In a toy excavator, a pair of these members lifts the digging end. They run outside the post and outside the next arm, and turn against both.
- Three parallel 2 mm steel rods cross each member: at 0 mm (post), 92 mm (lifting ram) and 120 mm (next arm), all on one line.
- The members must turn freely on their rods. A ring pushed on each rod end keeps them in place.
- With the tip blocked and an adult pushing, the ram loads each member with 8 N across its length at 92 mm.
- Screw heads and rings on the next arm come as near as 9.4 mm to the line between the rods, and 13.5 mm to the front rod.
- It travels by parcel post, so 160 mm is the longest it may be.
- 40,000 a year.

A straight strip is enough, because all three rods lie on one line. It is laser-cut from 2.5 mm plywood, 137 mm long and 14.5 mm wide. Half the width is 7.25 mm, which leaves about 2 mm to the passing screw heads.

The worst bending is at the middle hole: 8 N × 92 × 28 / 120 = 172 N·mm. The section there, less its hole, has a modulus of 87 mm³, so the stress is 2 MPa. Stiffness in a child's hands matters more than strength.

The holes are 2.3 mm for 2 mm rods, so the wood is its own bearing. The strip runs 8.5 mm past the end holes, and its corners are rounded to 5 mm. It is the same on both faces, so one cut piece serves on either side of the arm, and the buyer can't pick the wrong hand.

The part in build123d (millimetres):

```python
"""Boom strip."""

from build123d import *

PLY = 2.5  # basswood model plywood
PLAY = 0.3  # of a rod in its hole
ROD_D = 2
PIVOT_D = ROD_D + PLAY
BOOM_L, BOOM_W, BOOM_END, BOOM_R = 120, 14.5, 8.5, 5
BOOM_RAM_AT = 92

with BuildPart() as strip:
    with BuildSketch():
        with Locations((BOOM_L / 2, 0)):
            RectangleRounded(BOOM_L + 2 * BOOM_END, BOOM_W, BOOM_R)
        with Locations((0, 0), (BOOM_RAM_AT, 0), (BOOM_L, 0)):
            Circle(PIVOT_D / 2, mode=Mode.SUBTRACT)
    extrude(amount=PLY)

result = strip.part
```
